This piece closes the tail of a robotic mower's floating shell. The mower reverses into things with it, and people lift by it. Origin: ground under the drive axle's middle; tail +y, z up; mm.

- It hangs from the hood, whose edge is at z 139, or z 124 within x ±90. The edge's outline: (0, 147), (±78, 141), (±134, 121), (±166, 107).
- Ø3.9 screws go up into hood bosses at (±70, 133, 124) and (±131, 106, 139).
- The chassis's rear wall stands at y 112. A catch on it reaches back to y 131.5; its underside, at z 125.2, is the edges of three ribs 2.4 thick, at x 0 and ±10. Up to 80 N hangs on it when the tail is lifted.
- Shell and chassis shift by 8.8 any way against each other.
- Wheels of radius 96 turn on the axle at z 96, from x ±140 to ±178.

Keep the tail within y 180. Sun, rain, wet grass; 20,000 a year.

ASA, injection moulded, with a 3.6 mm wall: it stands the sun and gives a little when the mower backs into something.

Four screw tabs, 3 mm thick on two gussets each, meet the hood's bosses. Pads on them keep a 0.6 mm seam, so the edges don't rub.

A fifth shelf on the centre line carries the load. It reaches in to y 121, about 10 mm under the catch, and stands 1.8 mm below it. With the shell pushed 8.8 mm to the rear, between 1 and 2 mm of that grip is left, on one 2.4 mm rib, so a lift in just that position needs a test. The shelf can't reach further in: pushed 8.8 mm forward, it clears the chassis's wall by less than 1 mm.

The sides end in arches of 110 mm radius, 14 mm off the wheels. The lower edge is at z 70 in the middle and climbs towards the arches.

A ledge stands 3 mm out across the tail. Above it lies a lattice sunk 1.2 mm, which leaves 2.4 mm of wall; a slide in the mould forms it.

CAD program (FreeCAD, mm):

```python
"""Rear bumper."""

import FreeCAD as App
import Part
from FreeCAD import Vector
import math

AXLE_Z = 96  # also the wheel's radius over its cleats
DRAFT = 0.6
BOSS_R = 4.0
CLEAR_R = 2.2
SHELL_WALL = 3.6
TAIL_SEAM_Z, CHIN_Z, SEAM_GAP = 139, 124, 0.6
TAIL_CHIN, CHIN_RAMP = 90, 13  # half width of the hood's tongue
ARCH_R, ARCH_X = 110, 128
RIM = [(0, -373, 8), (40, -371, 8), (70, -365, 8), (99, -354, 8), (126, -330, 10), (149, -287, 12), (157, -239, 16), (159, -189, 21), (160, -145, 22), (166, -108, 16), (168, -80, 7), (168, -40, 4), (168, 10, 4), (168, 60, 4), (166, 107, 4)]
TAIL_RIM = [(0, 147, 10), (44, 145, 10), (78, 141, 10), (103, 133, 10), (134, 121, 10)]
LEDGE = [(0, 152, 90), (45, 150, 90), (80, 146, 90), (106, 139, 91), (137, 126, 102), (167, 110, 117)]
LEDGE_OUT = 3
BUMPER_EDGE = [(102, 70), (175, 112)]
GRILLE = (94, 98, 119, 1.2, 8)  # the bumper's sunk lattice: half width, lower and upper edge, depth, bays
BUMPER_SCREWS = [(70, 133, CHIN_Z, 90), (131, 106, TAIL_SEAM_Z, 65)]
TAB = 3
TAIL_SHELF = (0, 127, CHIN_Z, 90)


def tan(degrees):
    return math.tan(math.radians(degrees))


def polygon(points):
    """A closed wire through the points."""
    return Part.makePolygon([Vector(*p) for p in [*points, points[0]]])


def rounded(width, length, radius, z=0, at=(0, 0)):
    a, b = width / 2 - radius, length / 2 - radius
    centres = [(a, b), (-a, b), (-a, -b), (a, -b)]
    arcs = [Part.makeCircle(radius, Vector(at[0] + x, at[1] + y, z), Vector(0, 0, 1), 90 * k, 90 * k + 90) for k, (x, y) in enumerate(centres)]
    edges = []
    for arc, following in zip(arcs, arcs[1:] + arcs[:1]):
        edges += [arc, Part.makeLine(arc.Vertexes[-1].Point, following.Vertexes[0].Point)]
    return Part.Wire(edges)


def peg(radius, z0, z1, draft=DRAFT):
    """A boss or a cored hole: radius at z0, narrowing towards z1."""
    return Part.makeCone(radius, radius - (z1 - z0) * tan(draft), z1 - z0, Vector(0, 0, z0))


def slab(width, length, radius, z0, z1, draft=DRAFT, at=(0, 0)):
    """A rounded block: its size at z0, narrowing towards z1."""
    less = abs(z1 - z0) * tan(draft)
    return Part.makeLoft([rounded(width, length, radius, z0, at), rounded(width - 2 * less, length - 2 * less, max(radius - less, 0.3), z1, at)], True, True)


def rib(x0, x1, thick, z0, z1, tip=None, draft=DRAFT):
    """A rib along x that stands on z0; its top runs from x0 to tip, if that is given."""
    less = abs(z1 - z0) * tan(draft)
    box = lambda a, b, half, z: polygon([(a, -half, z), (b, -half, z), (b, half, z), (a, half, z)])
    return Part.makeLoft([box(x0, x1, thick / 2, z0), box(x0 + less, x1 - less if tip is None else tip, thick / 2 - less, z1)], True, True)


def across(points, y0, y1):
    """A prism along y whose outline (x, z) is the same on both sides."""
    return Part.Face(polygon([(x, y0, z) for x, z in points] + [(-x, y0, z) for x, z in points[::-1]])).extrude(Vector(0, y1 - y0, 0))


def placed(shape, places):
    return [shape.transformed(p.toMatrix()) for p in places]


def both_sides(half):
    """The points of a half outline that starts on the centre line, with their mirror images before them."""
    return [Vector(-p[0], *p[1:]) for p in half[:0:-1]] + [Vector(*p) for p in half]


def pace(half):
    """Spline parameters for an outline, by its chords; rings that are lofted together share them."""
    points = both_sides([p[:2] for p in half])
    return [float(sum((b - a).Length for a, b in zip(points[:k], points[1:k + 1]))) for k in range(len(points))]


def inset(half, depths):
    """A half outline (x, y, z) moved towards the middle of the mower."""
    out = []
    for k, (p, depth) in enumerate(zip(half, depths if isinstance(depths, (list, tuple)) else [depths] * len(half))):
        way = Vector(0, 0, 0)
        if k > 0:
            a = half[k - 1]
            way = way + Vector(p[0] - a[0], p[1] - a[1], 0).normalize()
        if k < len(half) - 1:
            b = half[k + 1]
            way = way + Vector(b[0] - p[0], b[1] - p[1], 0).normalize()
        if p[0] == 0:
            way = Vector(1, 0, 0)
        way.normalize()
        normal = Vector(-way.y, way.x, 0)
        depth *= math.copysign(1, normal.dot(Vector(-p[0], -100 - p[1], 0)))
        out.append((p[0] + normal.x * depth, p[1] + normal.y * depth, *p[2:]))
    return out


def rim_at(rim, z, seam, wall=0.0):
    """The hood's leaning wall at height z."""
    return inset([(x, y, z) for x, y, _ in rim], [(z - seam) * tan(lean) + wall / math.cos(math.radians(lean)) for _, _, lean in rim])


def arches():
    out = []
    for side in (1, -1):
        way = Vector(side, 0, 0)
        cone = Part.makeCone(ARCH_R - 20, ARCH_R, 10, Vector(side * (ARCH_X - 10), 0, AXLE_Z), way)
        out.append(cone.fuse(Part.makeCylinder(ARCH_R, 190, Vector(side * ARCH_X, 0, AXLE_Z), way)))
    return out


def under_seam(gap=0.0):
    """All that lies between the bumper's lower edge and the hood's edge, but for the wheel arches."""
    x, z = BUMPER_EDGE[-1]
    top = TAIL_SEAM_Z - gap
    notch = TAIL_CHIN + gap / 2
    return across([*BUMPER_EDGE, (x + 60, z + 10), (x + 60, top), (notch + CHIN_RAMP, top), (notch, CHIN_Z - gap)], 0, 250)


def bumper_body(wall):
    master = TAIL_RIM + RIM[-1:]
    ledge = [(x, y, z - LEDGE_OUT) for x, y, z in inset(LEDGE, -LEDGE_OUT)]
    rings = [[(x, y, 60 - wall) for x, y, _ in inset(ledge, -1.2)], ledge, LEDGE, rim_at(master, TAIL_SEAM_Z + 3 + wall, TAIL_SEAM_Z, -0.4)]
    wires = []
    for k, ring in enumerate(rings):
        ring = [(x, y, z - wall * 0.35 * (0 < k < 3)) for x, y, z in inset(ring, wall)]
        side = (RIM[-1][0] + 2.4 - 0.8 * k - wall, 70 + 5 * k - wall, ring[-1][2])
        ring[-1] = (side[0], ring[-1][1] - 0.4 * wall, ring[-1][2])
        corners = [Vector(*p) for p in (ring[-1], side, (-side[0], *side[1:]), (-ring[-1][0], *ring[-1][1:]))]
        spline = Part.BSplineCurve()
        spline.interpolate(Points=both_sides(ring), Parameters=pace(master))
        wires.append(Part.Wire([spline.toShape(), *(Part.makeLine(a, b) for a, b in zip(corners, corners[1:]))]))
    return Part.makeLoft(wires, True, True)


def tab_places(screws):
    return [App.Placement(Vector(side * x, y, z), App.Rotation(Vector(0, 0, 1), way if side > 0 else 180 - way)) for x, y, z, way in screws for side in ((1, -1) if x else (1,))]


def screw_tab():
    """A shelf on two gussets; its screw, if it has one, stands at the origin and the wall lies towards +x."""
    shelf = slab(36, 15, 3, -SEAM_GAP, -SEAM_GAP - TAB, 2, (12, 0))
    gusset = rib(-10, 22, 2, -SEAM_GAP - 1, -24, tip=-4)
    turn = App.Rotation(Vector(0, 0, 1), 180)
    gussets = placed(gusset, [App.Placement(Vector(20, y, 0), turn) for y in (5.8, -5.8)])
    return shelf.fuse(gussets).removeSplitter()


def tab_pads(screws):
    """The pads on which the hood's bosses stand, so that the seam stays open; and the screws' holes."""
    return placed(peg(BOSS_R + 0.6, -SEAM_GAP - 1, 0, 3), tab_places(screws)), placed(peg(CLEAR_R + 0.2, -SEAM_GAP - TAB - 1, 1, 1), tab_places(screws))


half, low, high, depth, bays = GRILLE
pitch = 2 * half / bays
pads, holes = tab_pads(BUMPER_SCREWS)


def bay(x, foot, apex):
    points = [(x - pitch / 2 + 2.5, foot), (x + pitch / 2 - 2.5, foot), (x + 0.8, apex), (x - 0.8, apex)]
    return Part.Face(polygon([(px, 170, pz) for px, pz in points])).extrude(Vector(0, -45, 0))


lattice = [bay((k + 0.5) * pitch - half, low, high - 1) for k in range(bays)] + [bay(k * pitch - half, high, low + 1) for k in range(1, bays)]

bumper = bumper_body(0)
bumper = bumper.cut(Part.makeCompound(lattice).cut(bumper_body(depth)))
bumper = bumper.cut(bumper_body(SHELL_WALL).cut(placed(screw_tab(), tab_places([*BUMPER_SCREWS, TAIL_SHELF]))))
bumper = bumper.common(under_seam(SEAM_GAP))
bumper = bumper.fuse(pads)
bumper = bumper.cut([*arches(), *holes])

result = bumper.removeSplitter()
Part.show(result)
```
